- Joins a soil tube to the lower end of a pinch valve, and holds the valve's rubber liner there without glue.
- Datum: the face of the valve's clamp ring, which is 42 mm across.
- The liner is 21 mm inside and 25 mm outside; its end lies in the ring's 25 mm bore, which is 20 mm long.
- The ring has three M3 threads on a 31.5 mm circle.
- The soil tube, 25 mm outside and 21 mm inside, ends 6 mm below the datum.
- Stones up to 13 mm fall through.
- Gas at 6 bar round the liner shuts the valve: up to 300 N tries to part the joint.
- The liner wears and is changed. One a year.

A barb that squeezes the rubber against the ring lets this end of the liner be freed with three screws. The nipple is turned from 6061-T6 bar and drilled in a jig.

The barb is 21.8 mm across, which leaves 1.6 mm for a 2 mm wall: squeezed by a fifth. Two grooves, 0.5 mm deep, let the rubber swell in and hold against pull. The barb is 18 mm long, and its last 3 mm taper so that the liner slips on.

A 6 mm flange of 42 mm matches the ring and fills the space to the tube. The three M3 screws share 300 N, 100 N each; on their circle the heads just clear the outside of the soil tube. Below the flange a 30 mm tail of 20.8 mm is bonded into the tube. The bore is 18 mm throughout, so a 13 mm stone passes, and the tail keeps a 1.4 mm wall.

CAD program (CadQuery, mm):

```python
"""Pinch nipple. Its barb clamps the liner's lower end, and its tail is bonded into the soil tube."""

import cadquery as cq

CLEAR = {2: 2.2, 3: 3.4, 4: 4.5, 5: 5.5, 6: 6.6, 8: 9, 10: 11}
SOIL_D = 25
SOIL_T = 2
SLEEVE_D = 42
BARB_D = 21.8
BARB_L = 18
PINCH_BORE = 18
PINCH_FLANGE = 6
NIPPLE_TAIL = 30
NIPPLE_PCD = 31.5


def barb():
    """The half section of a spigot for the liner, from its root at z = 0 to its tip; the rubber swells into the two grooves."""
    r, root, bore = BARB_D / 2, BARB_D / 2 - 0.5, PINCH_BORE / 2
    grooves = [point for z in (3, 9) for point in ((r, z), (root, z), (root, z + 2), (r, z + 2))]
    return [(r, 0), *grooves, (r, BARB_L - 3), (bore + 1, BARB_L), (bore, BARB_L)]


tail, bore, end = SOIL_D / 2 - SOIL_T - 0.1, PINCH_BORE / 2, -PINCH_FLANGE - NIPPLE_TAIL
nipple = (
    cq.Workplane("XZ")
    .polyline([*barb(), (bore, end), (tail - 0.4, end), (tail, end + 0.4), (tail, -PINCH_FLANGE), (SLEEVE_D / 2, -PINCH_FLANGE), (SLEEVE_D / 2, 0)])
    .close()
    .revolve(360, (0, 0, 0), (0, 1, 0))
    .copyWorkplane(cq.Workplane("XY"))
    .polarArray(NIPPLE_PCD / 2, 0, 360, 3)
    .hole(CLEAR[3])
)

result = nipple
```
